Under the nose of a spraying drone sit a circuit board and its plugs, on an upright plate. They need a cover against spray, sun and hose water, which also holds the pilot's camera.

Measure forward from the plate's front face and up from the frame's floor, which is level with the plate's top. The plate is 2 mm thick and 228 mm wide and reaches 73 mm down. It has holes for 3.5 mm screws, driven from behind, at x = ±108, 18 and 44 mm below the floor.

Above, the frame's front face leans forward to 50 mm ahead. A horn some 60 mm wide runs forward from its middle, its underside 20 mm up at 56 mm ahead and 30 mm up at 88.

The camera looks forward 11 mm below the floor through three 14 mm barrels, 18 mm apart, which end 126 mm ahead. Its two screw lugs are 31 mm apart vertically and face forward, 102 mm ahead. The front arm, when folded, hangs 130 mm ahead just below floor level. 10,000 a year.

The cover is a deep shell, open at the back, so it can leave a mould straight forward. I choose ASA, since it keeps its colour and toughness in the sun, and give it a 2 mm wall. The flanks close in by 3° toward the front, which is also their draft.

Its nose lies under the horn and reaches about 127 mm forward, 3 mm clear of the folded arm. Two round cheeks rise beside the horn. Where the shell meets frame and horn, it is cut to their shape with a 1 mm gap, so the two don't rub. Under the floor, in the first 23 mm from the plate, the gap is 3 to 1.6 mm.

Under each cheek the shell's inside lies up to 76 mm below the floor, and the plate ends at 73. That leaves a slot up to 3 mm high, which lets water drain. Cheeks that hang 8 mm lower would look rounder, but their slots would be 11 mm high, and a hose aimed from behind could wet the board through them.

Four ears stand outside the flanks at x = ±108, each with a boss 12 mm deep. The screws come through the plate from behind, and no head shows in front.

For the camera, there are three 14.3 mm holes for the barrels. Two 6 mm bosses reach back from the nose to its lugs, so it is screwed in from behind, before the cover goes on.

The barrels and the folded arm set the nose's length. Its wall lies 125 to 127 mm ahead in the middle, so the middle barrel reaches 1 mm into its hole, with only 0.2 mm round it for hose water. A nose 2 mm longer would leave that barrel 1 mm short of its hole. The folded arm would then pass only about 1 mm away, which play in its hinge can use up. The bosses end at the lugs, 102 mm ahead.

The model, in build123d:

```python
"""Cowl. Forward is -y: the plate's front face is at y = -174, and the frame's floor at z = 486."""

import functools
import itertools
import math
from build123d import *

ADD = Mode.ADD
CUT = Mode.SUBTRACT
FAR = 400  # reach of a cut that passes through everything
DRAFT = 1
CORE_DRAFT = 0.6
DIE_DRAFT = 2
PILOT_29 = 2.4
PILOT_35 = 2.9
FLOOR_Z = 486
DECK_Z = 550
FORE_DECK_Z = 582
FRAME_ROWS = [  # round one side from nose to tail: the widest line (x, y), the edge of the deck and the edge of the floor
    ((30, -290), (3, -290, 578), (3, -290, 519)),  # front horn
    ((31, -262), (3, -262, 579), (3, -262, 517)),
    ((35, -228), (6, -230, 580), (6, -230, 508)),
    ((60, -224), (20, -216, FORE_DECK_Z), (16, -210, FLOOR_Z)),
    ((100, -224), (90, -208, FORE_DECK_Z), (50, -202, FLOOR_Z)),
    ((150, -223), (126, -200, FORE_DECK_Z), (118, -180, FLOOR_Z)),
    ((190, -205), (158, -178, FORE_DECK_Z), (142, -162, FLOOR_Z)),  # shoulder
    ((183, -160), (166, -144, FORE_DECK_Z), (152, -140, FLOOR_Z)),
    ((210, -161), (196, -128, FORE_DECK_Z), (164, -122, FLOOR_Z)),  # front side horn
    ((236, -107), (198, -120, FORE_DECK_Z), (184, -114, FLOOR_Z)),
    ((202, -84), (168, -88, FORE_DECK_Z), (185, -84, FLOOR_Z)),
    ((199, -48), (164, -58, DECK_Z), (187, -54, FLOOR_Z)),
    ((192, -22), (161, -32, DECK_Z), (172, -24, FLOOR_Z)),
    ((186, 4), (160, 4, DECK_Z), (156, 4, FLOOR_Z)),  # waist
    ((196, 56), (163, 56, DECK_Z), (185, 56, FLOOR_Z)),
    ((200, 112), (165, 118, DECK_Z), (185, 108, FLOOR_Z)),
    ((240, 137), (178, 138, DECK_Z), (198, 147, FLOOR_Z)),  # rear side horn
    ((215, 192), (175, 144, DECK_Z), (195, 153, FLOOR_Z)),
    ((166, 176), (144, 166, DECK_Z), (144, 154, FLOOR_Z)),
    ((146, 202), (126, 188, DECK_Z), (116, 184, FLOOR_Z)),
    ((124, 230), (108, 203, DECK_Z), (102, 204, FLOOR_Z)),
    ((70, 233), (60, 204, DECK_Z), (56, 206, FLOOR_Z)),
    ((38, 236), (26, 205, DECK_Z), (16, 212, FLOOR_Z)),
    ((32, 250), (10, 216, 573), (6, 240, 506)),
    ((31, 266), (3, 240, 574), (3, 266, 513)),
    ((30, 290), (3, 290, 575), (3, 290, 515))]  # rear horn
FORE_SEAM, MID_SEAM, TAIL_SEAM = 549, 516, 542
SEAM = [(-FAR, FORE_SEAM), (-84, FORE_SEAM), (-40, MID_SEAM), (222, MID_SEAM), (254, TAIL_SEAM), (FAR, TAIL_SEAM)]
BRACKET_Y = -174
COWL_WALL, COWL_GAP, COWL_NOSE, COWL_TABS = 2, 1, -300, [(x, z) for x in (-108, 108) for z in (442, 468)]
COWL_ROWS = [  # from the middle outward: x, and the control points (y, z) of the side view from chin to brow
    (15, (-236, 416), (-278, 432), (-302, 458), (-300, 500), (-254, 506), (-247, 524), (-240, 536)),  # nose: short enough for the camera's barrels to enter their holes
    (42, (-236, 416), (-272, 434), (-295, 458), (-293, 498), (-253, 506), (-247, 524), (-240, 536)),
    (50, (-232, 412), (-248, 430), (-254, 458), (-254, 490), (-251, 508), (-247, 526), (-240, 540)),  # hollow
    (64, (-228, 411), (-254, 420), (-264, 456), (-271, 490), (-272, 514), (-266, 540), (-246, 552)),  # cheek: its underside leaves a 3 mm drain below the plate
    (88, (-226, 411), (-250, 422), (-261, 458), (-268, 490), (-269, 514), (-264, 540), (-245, 552)),
    (101, (-216, 414), (-234, 430), (-243, 460), (-249, 490), (-251, 512), (-249, 534), (-238, 548)),
    (101, (-200, 434), (-210, 444), (-216, 464), (-219, 486), (-220, 504), (-218, 522), (-214, 534))]  # flat of the flank
CAMERA_Z, CAMERA_EYES, CAMERA_SCREW, CAMERA_SEAT = 475, (-18, 0, 18), 15.5, -276
CAMERA_SCREWS = [(0, CAMERA_Z - CAMERA_SCREW), (0, CAMERA_Z + CAMERA_SCREW)]


def tan(degrees):
    return math.tan(math.radians(degrees))


def outline(*corners, grow=0):
    """A face through corners (u, v) or (u, v, radius), grown all round."""
    with BuildSketch() as sketch:
        with BuildLine():
            Polyline(*[tuple(c[:2]) for c in corners], close=True)
        make_face()
        for c in corners:
            if len(c) > 2:
                fillet(sketch.vertices().sort_by_distance((*c[:2], 0))[0], c[2])
        if grow:
            offset(amount=grow, kind=Kind.INTERSECTION)
    face = sketch.face()
    return face if face.normal_at().Z > 0 else -face


def box_corners(u0, u1, v0, v1, r=0):
    return [(u, v, r) if r else (u, v) for u, v in ((u0, v0), (u1, v0), (u1, v1), (u0, v1))]


def oblong(u0, u1, v0, v1, r=0):
    return outline(*box_corners(u0, u1, v0, v1, r))


def pad(face, z0, z1, taper=0, mode=ADD, plane=Plane.XY):
    """Extrudes a face from z0 to z1; it narrows toward z1."""
    extrude(plane.offset(z0) * face, z1 - z0, taper=taper, mode=mode)


def across(face, plane=Plane.YZ, mode=ADD):
    pad(face, -FAR, FAR, mode=mode, plane=plane)


def peg(d, z0, z1, points=((0, 0),), taper=0, mode=ADD, plane=Plane.XY):
    """Round bosses, d across at z0; they narrow toward z1."""
    high = abs(z1 - z0)
    radii = (d / 2, d / 2 - high * tan(taper))
    with Locations(*[plane.location * Pos(u, v, (z0 + z1) / 2) for u, v in points]):
        if taper:
            Cone(*(radii if z1 > z0 else radii[::-1]), high, mode=mode)
        else:
            Cylinder(d / 2, high, mode=mode)


def bore(d, z0, z1, points=((0, 0),), taper=0, plane=Plane.XY):
    peg(d, z0, z1, points, taper, CUT, plane)


def pilot(d, z0, z1, points, plane=Plane.XY, mode=CUT):
    """Moulded holes for thread-forming screws; they narrow toward z1."""
    peg(d + 0.1, z0, z1, points, CORE_DRAFT, mode, plane)


def spans(polygon):
    """Divides a control polygon at the middles of its legs: each three points make one arc of a smooth curve."""
    middles = [polygon[0], *[(a + b) / 2 for a, b in zip(polygon[1:-2], polygon[2:-1])], polygon[-1]]
    return list(zip(middles, polygon[1:-1], middles[1:]))


def lofted(sections):
    """The faces of a smooth loft along sections, each given by the control points of one curve."""
    return [Face.make_bezier_surface(net) for net in zip(*map(spans, zip(*sections)))]


def mitres(normals):
    """How far each corner of a polygon moves when all its legs move by 1 along their normals."""
    return [normals[0], *[(a + b) / (1 + a.dot(b)) for a, b in zip(normals, normals[1:])], normals[-1]]


def seam_z(y):
    (y0, z0), (y1, z1) = next(leg for leg in zip(SEAM, SEAM[1:]) if y <= leg[1][0])
    return z0 + (z1 - z0) * (y - y0) / (y1 - y0)


def frame_rim(wall=0):
    """The control polygon of the widest line, set in by a wall."""
    rim = [Vector(row[0]) for row in FRAME_ROWS]
    inward = mitres([Vector(0, 0, 1).cross(b - a).normalized() for a, b in zip(rim, rim[1:])])
    return [at + step * wall for at, step in zip(rim, [Vector(-1, 0), *inward[1:-1], Vector(-1, 0)])]


def frame_sections(side, wall):
    """Quarter ovals that start a little past the parting and run out into the deck (1) or the floor (-1)."""
    edge = [Vector(row[side]) for row in FRAME_ROWS]
    upward = mitres([Vector(0, a.Z - b.Z, abs(b.Y - a.Y)).normalized() for a, b in zip(edge, edge[1:])])
    sections = []
    for foot, leaning, at, step in zip(frame_rim(wall), frame_rim(wall + 0.4), edge, [Vector(0, 0, 1), *upward[1:-1], Vector(0, 0, 1)]):
        start, end = Vector(foot.X, foot.Y, seam_z(foot.Y) - side * 6), at - step * side * wall
        sections.append([start, Vector(leaning.X, leaning.Y, (start.Z + end.Z) / 2), Vector((start.X + end.X) / 2, (start.Y + end.Y) / 2, end.Z), end])
    return sections


def opposite(points):
    return [Vector(-p.X, p.Y, p.Z) for p in points]


def bridge(*curves):
    """The flat face between a run of curves and its mirror image."""
    ties = [Edge.make_line(p, *opposite([p])) for p in (curves[0][0], curves[-1][-1])]
    return Face(Wire([*[Edge.make_bezier(*c) for curve in curves for c in (curve, opposite(curve))], *ties]))


def frame_hull(side, wall):
    """Both lofted flanks, closed across by the deck or floor, by the parting and at the ends."""
    sections = frame_sections(side, wall)
    faces = [*lofted(sections), *lofted([opposite(s) for s in sections]), bridge(sections[0]), bridge(sections[-1])]
    for end in (0, -1):
        for level, curves in itertools.groupby(spans([s[end] for s in sections]), key=lambda curve: max(abs(p.Z - curve[0].Z) for p in curve) < 1e-6):
            faces += [bridge(*curves)] if level else [Face.make_bezier_surface([c, opposite(c)]) for c in curves]
    return Solid(Shell(faces)).fix()


def cowl_net(wall):
    """The control points of the skin, set in by a wall. Each row starts and ends behind the rim, and the flanks close in toward the nose."""
    back, net = BRACKET_Y + 4, []
    for x, *side in [(-x, *side) for x, *side in COWL_ROWS[::-1]] + COWL_ROWS:
        (y0, z0), (y1, z1) = side[0], side[-1]
        side = [(back, z0 - (back - y0) * tan(3)), *side, (back, z1 + (back - y1) * tan(3))]
        net.append([Vector(x * (1 - (back - y) * tan(3) / COWL_ROWS[-1][0]), y, z) for y, z in side])

    def set_in(i, j):
        at = net[i][j]
        normals = [((net[i + a][j] - at) * a).cross((net[i][j + b] - at) * b).normalized() for a in (-1, 1) for b in (-1, 1) if 0 <= i + a < len(net) and 0 <= j + b < len(net[i])]
        mean = sum(normals, Vector()) / len(normals)
        moved = at - mean * (wall / mean.dot(mean))
        return moved + (leg := net[i][j + (1 if j == 0 else -1)] - at) * ((back - moved.Y) / leg.Y) if at.Y == back else moved

    return [[set_in(i, j) for j in range(len(row))] for i, row in enumerate(net)]


@functools.cache
def cowl_body(wall=0):
    """Two round cheeks and a nose; it runs on past the rim."""
    net = cowl_net(wall)
    faces = [face for band in zip(*map(spans, net)) for face in lofted(band)]
    ties = [Edge.make_line(row[0], row[-1]) for row in (net[0], net[-1])]
    faces += [Face(Wire([tie, *[Edge.make_bezier(*arc) for arc in spans(row)]])) for tie, row in zip(ties, (net[0], net[-1]))]
    faces.append(Face(Wire([*ties, *[Edge.make_bezier(*arc) for end in (0, -1) for arc in spans([row[end] for row in net])]])))
    return Solid(Shell(faces)).fix()


def cowl_opening():
    """The room behind the rim, and that which the frame and its front horn take."""
    with BuildPart() as space:
        across(outline((BRACKET_Y, 300), (BRACKET_Y, FLOOR_Z - 3), (-197, FLOOR_Z - 1.6), (-216, FORE_SEAM), (-216, 700), (-60, 700), (-60, 300)))
    return [space.part, frame_hull(-1, -COWL_GAP)]


with BuildPart() as room:
    add(cowl_body(COWL_WALL))
    bore(6, -CAMERA_SEAT, -COWL_NOSE, CAMERA_SCREWS, -DRAFT, Plane.XZ)
with BuildPart() as cowl:
    add(cowl_body())
    for x, z in COWL_TABS:
        pad(oblong(x * 0.85, x * 1.06, z - 6.5, z + 6.5, 5), -BRACKET_Y, 2.4 - BRACKET_Y, DIE_DRAFT, plane=Plane.XZ)
    peg(7.6, -BRACKET_Y, 12 - BRACKET_Y, COWL_TABS, DRAFT, plane=Plane.XZ)
    add(room.part, mode=CUT)
    add(cowl_opening(), mode=CUT)
    pilot(PILOT_35, 12 - BRACKET_Y, -BRACKET_Y, COWL_TABS, Plane.XZ)
    pilot(PILOT_29, -CAMERA_SEAT, 17 - CAMERA_SEAT, CAMERA_SCREWS, Plane.XZ)
    bore(14.3, 4 - COWL_NOSE, -12 - COWL_NOSE, [(x, CAMERA_Z) for x in CAMERA_EYES], -CORE_DRAFT, Plane.XZ)

result = cowl.part
```
